Six plug-in rectifiers, 41 mm wide, and an 89 mm controller slide into a shelf, 10.5 kg in all. One piece, used as both floor and roof, must guide them, at 4,000 a year. Depths run back from the bays' mouth and widths from the middle. The controller sits at 0, the rectifiers at ±72, ±120 and ±168 mm. Upright partitions 1.2 mm thick stand at ±48, ±96, ±144 and ±192 mm, each with 12 mm tabs at depths of 23.5, 111.5 and 263.5 mm. Under each module, latch barbs 11.9 mm wide overall reach 2.8 mm past the bay surface. Their front faces lie 7 mm deep and swing about 1 mm forward on release. The side walls' flanges lie 9.5 mm beyond the bay surface, with M3 screws at ±213 mm and depths of 28.5, 138.5 and 248.5 mm.

The plate is 1.2 mm galvanised steel, punched, formed and folded, so guides, slots and feet all come from one sheet.

At each partition line, three pairs of lips 4 mm high and 44 mm long are bent up. Their outer faces are 5.8 mm apart. On a 48 mm pitch that leaves lanes of 42.2 mm, or 1.2 mm of play for a rectifier, and the same for the controller in its double lane.

Each latch drops into a 10 × 16 mm slot. The slot's front edge is 5.7 mm from the mouth, 1.3 mm ahead of the barbs, so they can swing forward as they lift. The partition tabs pass through slots of 12.2 × 1.4 mm.

The sides step away from the bay by 9.5 mm and turn outward as feet with tapped M3 collars, which land on the wall flanges. Front and rear edges are turned 11 mm away from the modules for stiffness.

The model, in CadQuery:

```python
"""Bay plate. Floor and roof of the bays; pairs of lips guide the modules, and each latch drops into a slot.

x runs forward from the rear of the case, so the bays' mouth lies at x = 358.5 and a depth is 358.5 - x.
z points into the bay, whose surface lies at z = T; as a roof, the plate is turned over.
"""

import cadquery as cq

T = 1.2  # sheet gauge; the inside bend radius is one thickness
TIER = 130
RELIEF = 0.6
COLLAR = 1.2  # height of a tapped collar
SCREW_Y = 213
SCREW_D = 3
MODULE_W = 41
MODULE_H = 107.4
BACK, MOUTH = 76, 358.5
SIDE = 207
FLANGE = 11
FOOT = 10.5
BAY_PITCH, PLAY = 48, 1.2  # a module has this play both across and upward
BAY_V = (MODULE_H + PLAY) / 2
BAYS = [s * BAY_PITCH * (1.5 + i) for s in (-1, 1) for i in range(3)]
SLOTS = BAYS + [0]  # the controller's bay lies in the middle
PARTITIONS = [BAY_PITCH * i for i in range(-4, 5) if i]
GUIDES = [(x, y) for x in (135, 210, 285) for y in PARTITIONS]
TAB_X = (95, 247, 335)
TAB_L = 12
TAB_PLAY = 0.2
FOOT_X = (110, 220, 330)
GUIDE_L, GUIDE_W, GUIDE_H = 44, BAY_PITCH - MODULE_W - PLAY, 4
BARB_X = -7
CATCH = (10, 16)
CATCH_GAP = 1.3

RISE = TIER / 2 - T - BAY_V
CATCHES = [(MOUTH + BARB_X + CATCH_GAP - CATCH[0] / 2, y) for y in SLOTS]
TAB_SLOTS, TAB_SLOT = [(x, y) for x in TAB_X for y in PARTITIONS], (TAB_L + TAB_PLAY, T + TAB_PLAY)
SCREWS = [(x, y) for x in FOOT_X for y in (-SCREW_Y, SCREW_Y)]

# A tray with relieved corners: flanges at the ends, footed flanges at the sides
corner = 2 * T + RELIEF
end_z = T - FLANGE
foot_z = T - RISE

ends = (
    cq.Workplane("XZ")
    .polyline([
        (BACK, end_z), (BACK, T), (MOUTH, T), (MOUTH, end_z),
        (MOUTH - T, end_z), (MOUTH - T, 0), (BACK + T, 0), (BACK + T, end_z),
    ])
    .close()
    .extrude(SIDE - corner, both=True)
    .edges("|Y").edges(">>Z[-2]").fillet(T)
    .edges("|Y and >Z").fillet(2 * T)
)


def at_bend(edge):
    return abs(edge.Center().y) < SIDE + T


def inside_bend(edge):
    return foot_z + T / 2 < edge.Center().z < T / 2


sides = (
    cq.Workplane("YZ", origin=(BACK + corner, 0, 0))
    .polyline([
        (-SIDE - FOOT, foot_z + T), (-SIDE, foot_z + T), (-SIDE, T),
        (SIDE, T), (SIDE, foot_z + T), (SIDE + FOOT, foot_z + T),
        (SIDE + FOOT, foot_z), (SIDE - T, foot_z), (SIDE - T, 0),
        (-SIDE + T, 0), (-SIDE + T, foot_z), (-SIDE - FOOT, foot_z),
    ])
    .close()
    .extrude(MOUTH - BACK - 2 * corner)
    .edges("|X").filter(lambda e: at_bend(e) and inside_bend(e)).fillet(T)
    .edges("|X").filter(lambda e: at_bend(e) and not inside_bend(e)).fillet(2 * T)
)

plate = ends.union(sides)

# Guides: pairs of lips between two openings
openings = cq.Workplane("XY").pushPoints(GUIDES).rect(GUIDE_L, GUIDE_W + 2 * GUIDE_H).extrude(T)
lips = cq.Workplane("XY").pushPoints(GUIDES).rect(GUIDE_L, GUIDE_W).extrude(T + GUIDE_H)
grooves = (
    cq.Workplane("XY", origin=(0, 0, T))
    .pushPoints(GUIDES)
    .rect(GUIDE_L, GUIDE_W - 2 * T)
    .extrude(GUIDE_H)
)
plate = plate.cut(openings).union(lips).cut(grooves)

# Slots for the latches and for the tabs of the partitions
plate = plate.cut(cq.Workplane("XY").pushPoints(CATCHES).rect(*CATCH).extrude(T))
plate = plate.cut(cq.Workplane("XY").pushPoints(TAB_SLOTS).rect(*TAB_SLOT).extrude(T))

# Tapped collars, drawn through the feet
feet = cq.Workplane("XY", origin=(0, 0, foot_z)).pushPoints(SCREWS)
plate = plate.union(feet.circle((SCREW_D + T) / 2).extrude(T + COLLAR))
plate = plate.cut(feet.circle(SCREW_D / 2).extrude(T + COLLAR))

result = plate
```
